A cable chain runs behind a robot's crosswise arm and needs a tray to lie in. Datum: x across the arm from its front side, y along it from the beam's centre, z up from its foot.

The arm's back face is at x 69.35, its top at z 113.8. It has M5 threads at y 80, 330, 580 and 830, z 98. The chain is 60 wide and 25 high, centred at x 125. Its fixed end is screwed down with M5 at x 107/143, y 582/618. From there it rolls outward. Five cables and a hose lie loose from y 50 to the fixed end.

Chain and lines weigh about 3 kg and are shaken at up to 12 m/s². The tray is fitted with the arm already on the robot. 150 a year.

The load is small, so thin sheet will do: DC01, 1.9 mm, cut by laser and bent into a channel. It runs from y 40 to 895 and so carries the loose lines as well as the chain.

The channel is 96 mm wide outside. The chain has about 24 mm of room on the arm's side, where the screw heads are, and 8 mm on the other. The outer wall rises to z 114, just above the chain's lower run at z 110. The wall on the arm rises to z 141.

Four M5 screws go through the inner wall into the arm. The outer wall stands in the driver's way, so it has a 14 mm hole opposite each screw. The chain's end is bolted through four 5.5 mm holes in the floor.

CAD program (build123d, mm):

```python
"""Y chain tray."""

from build123d import *

RIGHT, BACK, UP = Vector(1, 0, 0), Vector(0, 1, 0), Vector(0, 0, 1)
LEFT = -RIGHT
CUT = Mode.SUBTRACT
CLEAR = {3: 3.4, 4: 4.5, 5: 5.5, 6: 6.6, 8: 9, 12: 13.5}
MEDIUM = 1.9
CHAIN_SCREWS = (12, 48)
CHAIN_GAUGE = 36
ARM_W = 69.85
SKIM = 0.5
ARM_BACK = ARM_W - SKIM
Y_TRAY_Y, Y_TRAY_Z, Y_TRAY_W = (40, 895), 83, 96
Y_TRAY_SCREWS = [(y, 98) for y in (80, 330, 580, 830)]
Y_CHAIN_X = 125
Y_CHAIN_Y = 570


def on(axis, level, points):
    """Points of a face square to an axis, from their other two coordinates."""
    return [{"x": (level, a, b), "y": (a, level, b), "z": (a, b, level)}[axis] for a, b in points]


def seat(at, way, x_dir=None):
    """A place whose z points along way."""
    return Plane(at, x_dir or (RIGHT if abs(way.X) < 1e-6 else way.cross(UP)), way).location


def outline(corners):
    """A sketch through corners (u, v), or (u, v, radius)."""
    with BuildSketch() as flat:
        with BuildLine():
            Polyline([c[:2] for c in corners], close=True)
        make_face()
        for radius in sorted({c[2] for c in corners if len(c) > 2 and c[2]}):
            fillet([flat.vertices().sort_by_distance((*c[:2], 0))[0] for c in corners if c[2:] == (radius,)], radius)
    return flat.sketch


def slab(axis, between, shape, mode=Mode.ADD):
    """Extrudes a sketch, or a list of corners, between two levels of an axis."""
    plane, way = {"x": (Plane.YZ, RIGHT), "y": (Plane.XZ, BACK), "z": (Plane.XY, UP)}[axis]
    sketch = outline(shape) if isinstance(shape, list) else shape
    extrude(Pos(way * min(between)) * plane.location * sketch, amount=abs(between[1] - between[0]), dir=way, mode=mode)


def turned(profile, points=((0, 0, 0),), way=UP, mode=Mode.ADD):
    """Revolves a half section (radius, height along way) at each point."""
    solid = revolve(Plane.XZ.location * outline(profile), Axis.Z, mode=Mode.PRIVATE)
    with Locations([seat(p, way) for p in points]):
        add(solid, mode=mode)


HOLE_TABLE = []  # the holes of the pieces built so far, as a drawing lists them


def hole(kind, points, way, profile, **sizes):
    HOLE_TABLE.extend(dict(kind=kind, at=tuple(p), way=tuple(way), **sizes) for p in points)
    turned([(0, 0), *profile], points, way, CUT)


def drill_end(d, depth, blind):
    return [(d / 2, depth), (0, depth + 0.3 * d * blind)]


def drill(points, way, d, depth, blind=False):
    hole("drill", points, way, [(d / 2, 0), *drill_end(d, depth, blind)], d=d, depth=depth, blind=blind)


def channel(u, floor, tops, t, r):
    """Corners of a bent U: over the span u, from floor up to the two tops."""
    return [(u[0], tops[0]), (u[0], floor, r + t), (u[1], floor, r + t), (u[1], tops[1]), (u[1] - t, tops[1]), (u[1] - t, floor + t, r), (u[0] + t, floor + t, r), (u[0] + t, tops[0])]


def chain_holes(end, mid, along_first=True):
    """The four screws of a chain's end bracket."""
    return [(end + a, mid + s * CHAIN_GAUGE / 2)[:: 1 if along_first else -1] for a in CHAIN_SCREWS for s in (-1, 1)]


with BuildPart() as tray:
    slab("y", Y_TRAY_Y, channel((ARM_BACK, ARM_BACK + Y_TRAY_W), Y_TRAY_Z, (141, 114), MEDIUM, 2))
    drill(on("x", ARM_BACK, Y_TRAY_SCREWS), RIGHT, CLEAR[5], MEDIUM)
    drill(on("x", ARM_BACK + Y_TRAY_W, [(y, z + 1) for y, z in Y_TRAY_SCREWS]), LEFT, 14, MEDIUM)  # ways for the driver
    drill(on("z", Y_TRAY_Z, chain_holes(Y_CHAIN_Y, Y_CHAIN_X, False)), UP, CLEAR[5], MEDIUM)

result = tray.part
```
